Where a 9 mm round cable leaves a motor housing, the opening has to be closed to IP40 and the jacket kept off the metal edge.

Take the cable's axis as datum. The opening is a U, 12.5 mm wide, through a wall about 4.1 mm thick. Its round end is centred on the axis, and its sides open by 1.5 degrees toward the top. The motor's flat stator face closes the U 10.7 mm above the axis and is screwed down after the grommet is in place. Inside the wall, the housing's floor lies 4.8 mm below the axis.

A separate clamp, which begins 1.2 mm inside the wall, takes any pull on the cable, but the cable may bend to all sides just outside. There may be traces of grease. Quantity: 12,000 a year.

NBR tolerates grease and is soft enough to seal by squeeze alone. The body copies the U but is 13 mm wide in the 12.5 mm opening and 11.2 mm high above the axis. The stator face therefore presses it down by 0.5 mm and no fastener is needed. The bore is 8.6 mm, so it grips the 9 mm jacket.

Flanges on both sides of the wall stop it from sliding through. The outer one, 1.5 mm thick, follows the whole U and overlaps the edge by up to 1.4 mm. The inner one is 1 mm thick and exists only above the axis, because the housing's floor is in the way below.

Outside, a tapered nose reaches 5 mm from the wall. It spreads the bend of the cable over some length and keeps the jacket clear of the edge. The mould parts through the cable's axis, with a pin for the bore.

CAD program (FreeCAD, mm):

```python
"""Grommet.

x runs outward along the cable and z up toward the stator face. The cable's axis lies at y = 0, z = CABLE_AT; x = 0 is on the motor's axis.
"""

import math
import FreeCAD as App
import Part
from FreeCAD import Vector

FRAME = 90
STACK_FRONT = -62.5
SHEET = 0.5
SHEETS = 86  # nominal: the stack is counted to its height under the press, 43 +-0.25
STACK_BACK = STACK_FRONT - SHEETS * SHEET
DRAFT_IN = 1.5
BRACKET_WALL = 4
CABLE_D = 9
CABLE_AT = -116.2  # height of the cable's axis
CABLE_NOTCH = 12.5
GROMMET_LIP, GROMMET_IN, GROMMET_OUT = 1.4, 1, 1.5
GROMMET_NOSE, GROMMET_SQUEEZE, GROMMET_BORE = 5, 0.5, CABLE_D - 0.4


def slope(length, degrees):
    return length * math.tan(math.radians(degrees))


def cone(d, start, end, angle):
    """d across at start, narrowing by the angle toward end."""
    length = end - start
    return Part.makeCone(d / 2, d / 2 - slope(length, angle), length, Vector(start, 0, CABLE_AT), Vector(1, 0, 0))


def cable_notch(x, width, top, angle=0):
    """The U that holds the grommet, seen along the cable."""
    flare = slope(top - CABLE_AT, angle)
    left, right = Vector(x, -width / 2, CABLE_AT), Vector(x, width / 2, CABLE_AT)
    sides = Part.makePolygon([left, Vector(x, -width / 2 - flare, top), Vector(x, width / 2 + flare, top), right])
    arc = Part.Arc(right, Vector(x, 0, CABLE_AT - width / 2), left).toShape()
    return Part.Face(Part.Wire(sides.Edges + [arc]))


def make_grommet():
    """Fills the cable notch; the stack presses it down on the cable."""
    inner, outer, top = FRAME / 2 - BRACKET_WALL - 0.2, FRAME / 2 - 0.1, STACK_BACK + GROMMET_SQUEEZE
    width = CABLE_NOTCH + 2 * GROMMET_LIP
    plug = cable_notch(inner, CABLE_NOTCH + GROMMET_SQUEEZE, top, DRAFT_IN).extrude(Vector(outer - inner, 0, 0))
    inner_lip = Part.makeBox(GROMMET_IN, width, top - CABLE_AT, Vector(inner - GROMMET_IN, -width / 2, CABLE_AT))
    outer_lip = cable_notch(outer, width, top).extrude(Vector(GROMMET_OUT, 0, 0))
    nose = cone(CABLE_NOTCH + 1, outer, outer + GROMMET_NOSE, 10)
    bore = Part.makeCylinder(
        GROMMET_BORE / 2, 4 * GROMMET_NOSE, Vector(outer - 2 * GROMMET_NOSE, 0, CABLE_AT), Vector(1, 0, 0)
    )
    grommet = plug.multiFuse([inner_lip, outer_lip, nose]).removeSplitter()
    return grommet.cut(bore).removeSplitter()


result = make_grommet()
Part.show(result)
```
